The front of a robot's skirt, styled as two legs with hips beside the waist. 60 a year, white, glossy enough for a bank. Heights are from the floor, other sizes from the robot's centre.

- Below: a lidar's slot, open round the front up to 236 mm. The base cover's outline, carried up to there, lies 224 mm to each side and 285 mm forward, with corners of 40 mm and a front bowed to 620 mm.
- Behind: the back cover, meeting it in the plane through the centre, up to 712 mm.
- Waist: 168 mm to each side and 160 mm forward, from 462 mm up; its pads make it 176 mm to each side from 492 mm up.
- Inside: panel ears 83 mm forward, 204 mm out at 280 mm and 194 mm out at 410 mm, reached by blocks bonded to this cover.
- Five sonars at 331 mm: three forward (centre and 168 mm to each side), one in each flank 68 mm forward. Each has two eyes 25 mm apart in 19.5 mm rubber sleeves.

Cooling air must enter at the front. Knees and hands will knock it.

This is a large, open shell needed 60 times a year, so I vacuum-form it in ABS on one tool and rout the openings. The finished wall is 3 mm, and paint gives the gloss.

It has to draw off the tool forward. Its sides therefore close in by 1.5 degrees from the rear seam, and edges are rounded by 9 mm so the sheet doesn't thin out there. From the base cover's outline the walls lean inward by 75 mm in a metre. Above the knee the front slopes back, then rises as two hips to 712 mm.

The waist's opening is trimmed at 176.5 mm to each side, half a millimetre clear of the pads. Sonar holes are 19 mm, so the sleeves are squeezed in and hold by themselves; they are drilled square to the wall. Two slots on the centre line, 6 mm wide and 57 and 128 mm long (the upper one lies in the slope, and is 88 mm high), draw the line between the legs and let in the air, and are too narrow for the usual 12 mm test finger.

The part in CadQuery (millimetres):

```python
"""Skirt front."""

import math
import cadquery as cq

WALL = 3
SEAM = 0.25
DRAFT = 1.5  # of the covers' sides, from the seam
TAPER = math.tan(math.radians(DRAFT))
SILL_TOP = 105
SKIRT, SKIRT_LEAN, SKIRT_EDGE = (234, 295, 228, 40, 620), 0.075, 9
HIP = [(-330, 319), (-105, 532, 130), (-78, 712, 45), (70, 712, 45), (86, 500, 110), (260, 367)]  # the skirt's top seen from the side
SLOT_Z = (193, 236)
GROOVE, GROOVES = 6, ((243, 300), (378, 466))
HIP_PAD_X = 176
SONAR_Z = 331
SONAR_X = 168
SONAR_Y = -68
SONAR_PITCH = 25
SONAR_HOLE = 19


def outline(corners, grow=0):
    """A sketch through corners; a third number rounds that corner."""
    face = cq.Face.makeFromWires(cq.Wire.makePolygon([cq.Vector(*c[:2]) for c in corners], close=True))
    for c in corners:
        if len(c) > 2:
            at = cq.Vector(*c[:2])
            corner = min(face.Vertices(), key=lambda v: (v.Center() - at).Length)
            face = face.fillet2D(c[2], [corner])
    wire = face.outerWire()
    if grow:
        wire = wire.offset2D(grow, "intersection")[0]
    return cq.Sketch().face(wire)


def symmetric(half):
    """An outline from its right half, listed upward."""
    return [*half, *[(-c[0], *c[1:]) for c in half[::-1]]]


def plan(z, half, front, rear, r, bow, inset=0):
    """A cover's outline at height z: its sides draw in from the seam, its front is bowed."""
    half, front, rear, r, bow = (v - inset for v in (half, front, rear, r, bow))
    corners = symmetric([(half - (front + 5) * TAPER, -front - 5), (half, 0), (half - rear * TAPER, rear)])
    return (
        cq.Sketch()
        .polygon([*corners, corners[0]])
        .push([(0, bow - front)])
        .circle(bow, mode="i")
        .reset()
        .vertices("<Y or >Y")
        .fillet(r)
        .reset()
        .moved(cq.Location(cq.Vector(0, 0, z)))
    )


def skirt_plan(z):
    return (*(v - (z - SILL_TOP) * SKIRT_LEAN for v in SKIRT[:3]), *SKIRT[3:])


def on_rim(e):
    """Whether an edge runs round the skirt's top."""
    a, m, b = e.startPoint(), e.positionAt(0.5), e.endPoint()
    return (min(a.z, b.z) > 340 and a.x * b.x > 0) or (340 < m.z < 420 and abs(m.x) < 1)


def skirt_body(inset=0):
    """Legs and hips as one."""
    side = outline([(HIP[0][0], 0), *HIP, (HIP[-1][0], 0)], -inset)
    hips = cq.Workplane("YZ", origin=(-300, 0, 0)).placeSketch(side).extrude(600)
    return (
        cq.Workplane("XY")
        .placeSketch(*[plan(z, *skirt_plan(z), inset) for z in (SILL_TOP - 15, 740)])
        .loft(ruled=True)
        .intersect(hips)
        .edges()
        .filter(on_rim)
        .fillet(SKIRT_EDGE - inset)
    )


def waist_notch():
    """Where the skirt is trimmed round the waist, seen from the front."""
    x = HIP_PAD_X + 0.5
    return symmetric([(55, 473, 400), (x, 485, 45), (x, 760)])


def sonar_places():
    """Three pairs forward and one to each side in the skirt; z points out of the cover."""
    half, front, _, _, bow = skirt_plan(SONAR_Z)
    out = []
    for x in (0, SONAR_X, -SONAR_X):
        a = math.asin(x / bow)
        out.append(cq.Plane((x, bow - front - bow * math.cos(a), SONAR_Z), (math.cos(a), math.sin(a), 0), (math.sin(a), -math.cos(a), SKIRT_LEAN)))
    for s in (1, -1):
        out.append(cq.Plane((s * (half + SONAR_Y * TAPER), SONAR_Y, SONAR_Z), (s * TAPER, 1, 0), (s, -TAPER, SKIRT_LEAN)))
    return out


front_half = cq.Workplane("XY", origin=(-400, -400, SLOT_Z[1] + 2 * SEAM)).box(800, 400 - SEAM, 800, centered=False)
result = skirt_body().intersect(front_half).cut(skirt_body(WALL))

result = result.cut(cq.Workplane("XZ", origin=(0, -300, 0)).placeSketch(outline(waist_notch())).extrude(-305))

for z0, z1 in GROOVES:
    groove = cq.Workplane("XZ", origin=(0, -320, (z0 + z1) / 2)).slot2D(z1 - z0, GROOVE, 90).extrude(-154)
    result = result.cut(groove)

for place in sonar_places():
    holes = (
        cq.Workplane(place)
        .pushPoints([(-SONAR_PITCH / 2, 0), (SONAR_PITCH / 2, 0)])
        .circle(SONAR_HOLE / 2)
        .extrude(8, both=True)
    )
    result = result.cut(holes)
```
